Rain, spray and falling debris must stay out of a sensor head on top of a robot's mast. Its upright steel walls exist; the top is missing.
- Seen from above, the walls form a hexagon: 200 mm long, 110 wide at both ends and 230 wide in the middle.
- The walls' top edges are not level. Above the head's underside they stand at 85 mm along both ends and at the two middle corners. Halfway along each slanting wall, at 50 mm from the middle and 85 from the centreline, they peak at 102.6.
- Cameras inside reach up to 78 mm.
- The walls are to be joined to it permanently.
- Every kilogram is lifted by the mast. 200 a year.

The four peaks mark the corners of a level rectangle, 100 × 170 mm, so I put a flat there and let everything else fall away from it. Two flaps slope down to the ends and two triangular ones to the middle corners, all from one piece of 2 mm S235 with four bends.

The flaps' free edges lie over the slanting walls. They never have to meet each other, so the only seams are those to the walls. At each peak, where two bends come together, the side flap's bend line stops 1.5 mm short of the corner in length and the end flap's in width, so the sheet can fold without tearing.

The top is at 105 mm and the eaves at 87, which sheds water on all sides and clears the cameras. Laser and press brake need no tool of their own for 200 a year, and mild steel welds to the walls.

CAD program (OpenSCAD, mm):

```openscad
// Head roof.

$fn = 96;

SHEET = 2;
SHEET_R = 2;
HEAD_L = 100;
HEAD_END = 55;
HEAD_WAIST = 115;
HEAD_EAVE = 87;
HEAD_TOP = 105;

GABLE = [HEAD_L / 2, (HEAD_END + HEAD_WAIST) / 2];

x = GABLE[0];
y = GABLE[1];
top = HEAD_TOP;
eave = HEAD_EAVE;
gap = 1.5;
drop = top - eave;
eps = 0.01;

// Distance from the sharp corner of a fold to where its bend begins.
function setback(angle) = (SHEET_R + SHEET) * tan(angle / 2);

// Bent flap, folded down along the y axis and reaching out along +x.
// root and tip are its half widths at the fold and at the eave.
module flap(run, root, tip) {
    angle = atan2(drop, run);
    length = norm([run, drop]);
    back = setback(angle);
    half = root + (tip - root) * back / length;
    steps = ceil($fn * angle / 360);
    along = [cos(angle), -sin(angle)];
    out = [sin(angle), cos(angle)];
    centre = [-back, -SHEET_R - SHEET];

    intersection() {
        // Section of the bend and the flap, longer than the flap
        rotate([90, 0, 0])
            linear_extrude(2 * half, center = true)
                polygon(concat(
                    [[-back - eps, -SHEET], [-back - eps, 0]],
                    [for (i = [0:steps]) let (a = angle * i / steps)
                        centre + (SHEET_R + SHEET) * [sin(a), cos(a)]],
                    [along * (length + 1), along * (length + 1) - out * SHEET],
                    [for (i = [steps:-1:0]) let (a = angle * i / steps)
                        centre + SHEET_R * [sin(a), cos(a)]]
                ));

        // Outline of the flap, its sides carried on past the bend
        rotate([0, angle, 0])
            linear_extrude(10, center = true)
                polygon([
                    [-length, tip - 2 * root], [length, -tip],
                    [length, tip], [-length, 2 * root - tip]
                ]);
    }
}

module roof() {
    end_back = setback(atan2(drop, HEAD_L - x));
    flank_back = setback(atan2(drop, HEAD_WAIST - y));

    translate([end_back - x, flank_back - y, top - SHEET])
        cube([2 * (x - end_back), 2 * (y - flank_back), SHEET]);

    // ends
    for (a = [0, 180])
        rotate([0, 0, a])
            translate([x, 0, top])
                flap(HEAD_L - x, y - gap, HEAD_END);

    // flanks
    for (a = [90, 270])
        rotate([0, 0, a])
            translate([y, 0, top])
                flap(HEAD_WAIST - y, x - gap, 0);
}

roof();
```
